- Collects the whole current of a battery pack, 25 A, from its last row of eight cells and leads it to a circuit board.
- The eight cells should share the load evenly: no more than about 10 mV between the first and the last.
- Cells: along y at 20.2 mm pitch, centred on the datum; flat steel ends, reached from one side for welding.
- Half of the plates lie on positive ends. There the pole is a cap 8 mm across; the can's shoulder around it is the negative pole, covered by a fish paper ring 0.2 mm thick with a 10.5 mm bore, level with the cap.
- Board side: two tinned lugs, each 5 mm wide, centred at x ±2.8 mm, from y −96 to −102.5 mm, level with the cell ends; soldered.
- Depth: the plate lies in a recess, 1.3 mm from the cell ends to the surrounding plastic face.
- A neighbouring plate, up to 8.4 V apart, comes to within 11.1 mm of the row's centre line on one side.
- 60,000 a year.

Even sharing decides the metal. The currents in the seven gaps between cells add up to 28 × 3.125 = 87.5 A. In copper 0.4 mm thick and 10.5 mm wide, each 20.2 mm gap has 0.083 milliohm, so the row differs by 7 mV. Nickel of the same size has more than five times the resistance and would miss the limit.

The plate is stamped from strip, then plated with 3 µm of nickel, which reflects less of the laser than bare copper does. Laser welding needs access from one side only.

Lobes of 6.7 mm radius cover the cell ends, each with a slit of 8 × 1 mm. The welds must lie beside the slit and within 4 mm of the cell's centre: further out, on a positive end, they could burn through the paper ring and short the cell. The tab is 11.5 mm wide to cover both lugs. At its 1.8 mm pilot hole 3.9 mm² remain, or at most 6.4 A/mm² over a very short length. At 0.4 mm the plate lies well below the surrounding face.

CAD program (CadQuery, mm):

```python
"""End plate."""

import cadquery as cq

ROWS = 13
PER_ROW = 8
PITCH = 20.2
BLOCK_Y = 7.3
ROW_Y = [BLOCK_Y + (-1) ** row * PITCH / 4 for row in range(ROWS)]  # even rows stand positive end up
ALONG = [(k - (PER_ROW - 1) / 2) * PITCH for k in range(PER_ROW)]
END_T = 0.4
LOBE_R, WAIST, END_TAB_W, SLIT, TAB_HOLE = 6.7, 10.5, 11.5, (8, 1), 1.8
TAB_END = -90.5 - ROW_Y[0]
TAB_HOLE_Y = TAB_END + 2.5

first, last = ALONG[0], ALONG[-1]
row = cq.Plane(origin=(0, 0, 0), xDir=(0, -1, 0), normal=(0, 0, 1))  # x runs along the row, towards the tab

lobes = cq.Workplane(row).rarray(PITCH, 1, PER_ROW, 1).circle(LOBE_R).extrude(END_T)
tab = (
    cq.Workplane("XY")
    .center(0, (first + TAB_END) / 2)
    .rect(END_TAB_W, first - TAB_END)
    .extrude(END_T)
)
slits = (
    cq.Workplane(row)
    .rarray(PITCH, 1, PER_ROW, 1)
    .slot2D(*SLIT)  # one in each lobe, along the row
    .extrude(END_T)
)
tab_hole = cq.Workplane("XY").center(0, TAB_HOLE_Y).circle(TAB_HOLE / 2).extrude(END_T)

nickel = (
    cq.Workplane("XY")
    .rect(WAIST, last - first)
    .extrude(END_T)
    .union(tab)
    .union(lobes)
    .edges("|Z")
    .fillet(0.8)
    .cut(slits)
    .cut(tab_hole)
)

result = nickel
```
